A long sheet-steel casing keeps dust off the guideway of a measuring machine. This part shuts it at either end.

- The casing is folded from 1.5 mm steel: 138 mm wide and 252 mm high outside, open below, with an inside radius of 3 mm at its two upper corners. One side is folded down only 62 mm; at either end a cheek of the same sheet, welded on flush with that side, carries it down to the full height.
- The part is welded in place, and casing and part are then powder-coated together.
- The casing's length is fixed, so nothing may stand out beyond its end.
- No load but knocks. People brush past it, so edges must be safe to touch.
- Two per machine, 300 a year.

Nothing may add to the casing's length, so the cap sits inside its end and not over it. The room there is 135 mm wide and 250.5 mm high. A cap of that size would fit line to line, and that leaves nothing for the folding: the casing's inner width can come out 0.3 mm under 135 mm and the blank 0.1 mm over, and then the cap would be 0.4 mm too wide to go in. So it is 134.6 mm wide and 250.3 mm high, with 2.8 mm radii that follow the inside of the folds. That is 0.2 mm clear at each side and at the top, a gap that the weld bridges easily.

DC01 sheet of 1.5 mm, the same as the casing, melts evenly with it in the weld and is stiff enough against knocks at this size. The blank is flat and has no holes: one laser cut, no bends.

The outline is broken by 0.3 mm on both faces. The lower edge stays open to the hand, and powder would pull thin over a sharp corner. Round the welded sides the same bevel leaves a small groove for the bead.

The part in CadQuery (millimetres):

```python
"""Casing cap."""

import cadquery as cq

PANEL_T = 1.5
CASING_X = (-772, -634)
CASING_Z = (-144, 108)
EDGE_BREAK = 0.3  # brushed round the outline, on both faces

CAP_GAP = 0.2  # at each side and at the top, for the tolerances of folding and cutting
CASING_R = 3

inset = PANEL_T + CAP_GAP
width = CASING_X[1] - CASING_X[0] - 2 * inset
height = CASING_Z[1] - CASING_Z[0] - inset

result = (
    cq.Workplane("XY")
    .box(width, PANEL_T, height, centered=False)
    .translate((CASING_X[0] + inset, 0, CASING_Z[0]))
    .faces(">Z")
    .edges("|Y")
    .fillet(CASING_R - CAP_GAP)
    .faces("<Y or >Y")
    .edges()
    .chamfer(EDGE_BREAK)
)
```
